Hold one gearmotor on a robot's circuit board, cover its open gears, and stop the hinged deck above. Datum: floor under the axle; x left, y rear, z up, mm.

- Motor: 12 high, 10 fore and aft, 24 long inward from its face at x 37.7; axis y 0, z 21. M1.6 holes 4.5 above and below it; bush 3.9 × 0.6. An encoder covers the inner end.
- Wheel: 42 across, tyre from x 40; hub nose, 4.4 across, reaches x 39.
- Board: top z 12, edge x 34.5, rear y 12.5. M3 screws from below at (18.6,8.5), (27.5,8.5); 2.9 holes at (18,−5.5), (31,2.5).
- Deck: underside z 30.8, landing at y −8 to −4.8 after dropping 2.7. An M3 screw at (18.6,8.5), on an 8 mm sleeve with its top at z 40, limits its rise.
- A plug starts at y −10.4.
- Landing load: 50 N. Once the tyre sinks 1 mm, it must bypass the gearbox.
- One needed.

The motor's flats and face locate it, so the holder is a sleeve with a 12.4 × 10.4 mm pocket and a 1.6 mm end wall. I print it in PETG, standing on that wall. The pocket is then upright and needs no support.

Over the gears the sleeve closes into a hood; over most of the can it stays an open trough. The hood carries a ledge at z 28.1, where the deck lands after 2.7 mm.

Outside the board's edge a foot reaches down to 1 mm above the floor. It is 3.3 mm thick, 1.5 mm from the board and 0.7 mm from the tyre. When the tyre has given by 1 mm the foot lands: 50 / (3.3 × 5) = 3 MPa. Its sole is curved about the axle and stays inside the tyre's outline on a step.

Two 2.7 mm pegs locate the holder, and a ledge behind the motor takes inserts for the board's screws. Above one of them a tower rises to z 32 for the sleeve and its screw.

CAD program (FreeCAD, mm):

```python
"""Left motor holder."""

import FreeCAD as App
import Part
from FreeCAD import Vector

SIDES = (-1, 1)  # right, left
INSERT_D, INSERT_L = 4.0, 4.0  # seat of an M3 heat-set insert
TYRE_D = 42.0
HUB_NOSE_D = 4.4
AXLE_Z = TYRE_D / 2
WHEEL_FACE_X = 47.0
MOTOR_H, MOTOR_W = 12.0, 10.0
GEARBOX_L = 9.0
CAN_L = 15.0
SHAFT_L = 9.3
BUSH_D, BUSH_L = 3.9, 0.6
FACE_HOLES = [(s * 4.5, 0) for s in SIDES]  # M1.6, 9 apart
MOTOR_L = GEARBOX_L + CAN_L
MOTOR_FACE_X = WHEEL_FACE_X - SHAFT_L
BOARD_TOP, BOARD_REAR = 12.0, 12.5
LEAD_IN = 0.4
TAIL_W = 9.4
HOLDER_IN, FACE_T, HOLDER_FRONT, POCKET_PLAY = 14.4, 1.6, -9.2, 0.4
HOLDER_OUT = MOTOR_FACE_X + FACE_T
HOOD_IN, HOOD_REAR, HOOD_TOP, WALL_TOP = 25.0, 7.6, 30.0, 25.0
STOP_Y, STOP_Z = (-8.0, -4.8), 28.1  # ledge on which the deck lands
NOSE_FROM, NOSE_STEP = 30.5, 2.6  # the front corner is cut back beside the wheel
LEDGE_OUT, LEDGE_REAR, LEDGE_TOP = 31.5, BOARD_REAR, 20.0
HOLDER_SCREWS = [(18.6, 8.5), (27.5, 8.5)]
PEGS = [(18.0, -5.5), (31.0, 2.5)]
PEG_D = 2.7
BUMP_IN, BUMP_ROOT, BUMP_SOLE, BUMP_GAP = 36.0, 9.0, 5.0, 1.0  # bump stop: once the tyre has given by the gap, a slap goes to the floor past the gearbox
LIFT_XY = HOLDER_SCREWS[0]
TOWER_TOP = 32.0

X, Y, Z = Vector(1, 0, 0), Vector(0, 1, 0), Vector(0, 0, 1)


def prism(points, along):
    """A closed outline through the points, extruded along a vector."""
    return Part.Face(Part.makePolygon(points + points[:1])).extrude(along)


def edges_at(shape, middle):
    """The edges of a shape that have their middle at the given point."""
    return [e for e in shape.Edges if e.CenterOfMass.distanceToPoint(middle) < 0.01]


def insert_seat(place, into, depth=INSERT_L + 1.5):
    """Seat for a heat-set insert, from its place into the part, with a lead-in."""
    return [
        Part.makeCylinder(INSERT_D / 2, depth, place, into),
        Part.makeCone(INSERT_D / 2 + 0.3, INSERT_D / 2, 0.3, place, into),
    ]


def rectangle_at(x, height, width):
    """A rectangle across the motor's axis."""
    y, z = width / 2, height / 2
    return Part.makePolygon([Vector(x, a, AXLE_Z + b) for a, b in [(-y, -z), (y, -z), (y, z), (-y, z), (-y, -z)]])


# Trough for the can
trough = prism([Vector(HOLDER_IN, y, z) for y, z in [
    (HOLDER_FRONT, BOARD_TOP), (HOOD_REAR, BOARD_TOP), (HOOD_REAR, WALL_TOP), (HOLDER_FRONT, WALL_TOP)]],
    X * (HOOD_IN - HOLDER_IN))
trough = trough.makeFillet(0.8, edges_at(trough, Vector((HOLDER_IN + HOOD_IN) / 2, HOLDER_FRONT, WALL_TOP)))

# Hood over the gearbox, with the ledge that is the deck's hard stop
hood = prism([Vector(HOOD_IN, y, z) for y, z in [
    (HOLDER_FRONT, BOARD_TOP), (HOOD_REAR, BOARD_TOP), (HOOD_REAR, HOOD_TOP), (STOP_Y[1] + 2, HOOD_TOP),
    (STOP_Y[1], STOP_Z), (STOP_Y[0], STOP_Z), (HOLDER_FRONT, WALL_TOP)]],
    X * (HOLDER_OUT - HOOD_IN))
hood = hood.makeFillet(0.8, edges_at(hood, Vector((HOOD_IN + HOLDER_OUT) / 2, HOOD_REAR, HOOD_TOP)))

# Ledge for the two screws
ledge = prism([Vector(x, y, BOARD_TOP) for x, y in [
    (HOLDER_IN, HOOD_REAR), (LEDGE_OUT + LEDGE_REAR - HOOD_REAR, HOOD_REAR), (LEDGE_OUT, LEDGE_REAR), (HOLDER_IN, LEDGE_REAR)]],
    Z * (LEDGE_TOP - BOARD_TOP))
tower_out = LIFT_XY[0] + TAIL_W / 2
tower = prism([Vector(x, LEDGE_REAR, z) for x, z in [
    (HOLDER_IN, LEDGE_TOP), (LEDGE_OUT, LEDGE_TOP), (LEDGE_OUT, TOWER_TOP - LEDGE_OUT + tower_out),
    (tower_out, TOWER_TOP), (HOLDER_IN, TOWER_TOP)]],
    Y * (-2 * (LEDGE_REAR - LIFT_XY[1])))
holder = trough.multiFuse([hood, ledge, tower]).removeSplitter()
holder = holder.cut(insert_seat(Vector(*LIFT_XY, TOWER_TOP), -Z))

# Front corner, cut back beside the wheel
root = (NOSE_FROM + 3, HOLDER_FRONT + NOSE_STEP)
corner = prism([Vector(x, y, BOARD_TOP) for x, y in [
    (NOSE_FROM, HOLDER_FRONT), (HOLDER_OUT, HOLDER_FRONT), (HOLDER_OUT, root[1]), root]],
    Z * HOOD_TOP)
corner = corner.makeFillet(4, edges_at(corner, Vector(*root, BOARD_TOP + HOOD_TOP / 2)))
holder = holder.cut(corner)

# Bump stop beside the board; its sole is curved about the axle, and stays inside the tyre's outline on any step
bump = prism([Vector(BUMP_IN, y, z) for y, z in [
    (-BUMP_SOLE / 2, 0), (BUMP_SOLE / 2, 0), (BUMP_ROOT / 2, BOARD_TOP), (-BUMP_ROOT / 2, BOARD_TOP)]],
    X * (HOLDER_OUT - BUMP_IN))
bump = bump.common(Part.makeCylinder(AXLE_Z - BUMP_GAP, HOLDER_OUT - BUMP_IN, Vector(BUMP_IN, 0, AXLE_Z), X))
holder = holder.fuse(bump).removeSplitter()

# Pocket and face holes of an N20 gearmotor
pocket_h, pocket_w = MOTOR_H + POCKET_PLAY, MOTOR_W + POCKET_PLAY
holder = holder.cut(Part.makeBox(MOTOR_L + 1, pocket_w, pocket_h,
                                 Vector(MOTOR_FACE_X - MOTOR_L - 1, -pocket_w / 2, AXLE_Z - pocket_h / 2)))
holder = holder.cut(Part.makeCylinder(BUSH_D / 2 + 0.15, FACE_T, Vector(MOTOR_FACE_X, 0, AXLE_Z), X))
# clears the hub's nose
holder = holder.cut(Part.makeCone(BUSH_D / 2 + 0.15, HUB_NOSE_D / 2 + 0.7, FACE_T - BUSH_L,
                                  Vector(MOTOR_FACE_X + BUSH_L, 0, AXLE_Z), X))
for z, y in FACE_HOLES:
    holder = holder.cut(Part.makeCylinder(1.0, FACE_T, Vector(MOTOR_FACE_X, y, AXLE_Z + z), X))
# lead-in
holder = holder.cut(Part.makeLoft([rectangle_at(HOLDER_IN, pocket_h + 1, pocket_w + 1),
                                   rectangle_at(HOLDER_IN + 0.5, pocket_h, pocket_w)], True, True))
for x, y in HOLDER_SCREWS:
    holder = holder.cut(insert_seat(Vector(x, y, BOARD_TOP), Z))

for x, y in PEGS:
    peg = Part.makeCylinder(PEG_D / 2, 0.8, Vector(x, y, BOARD_TOP - 0.8))
    tip = Part.makeCone(PEG_D / 2 - LEAD_IN, PEG_D / 2, LEAD_IN, Vector(x, y, BOARD_TOP - 0.8 - LEAD_IN))
    holder = holder.multiFuse([peg, tip])

result = holder.removeSplitter()
Part.show(result)
```
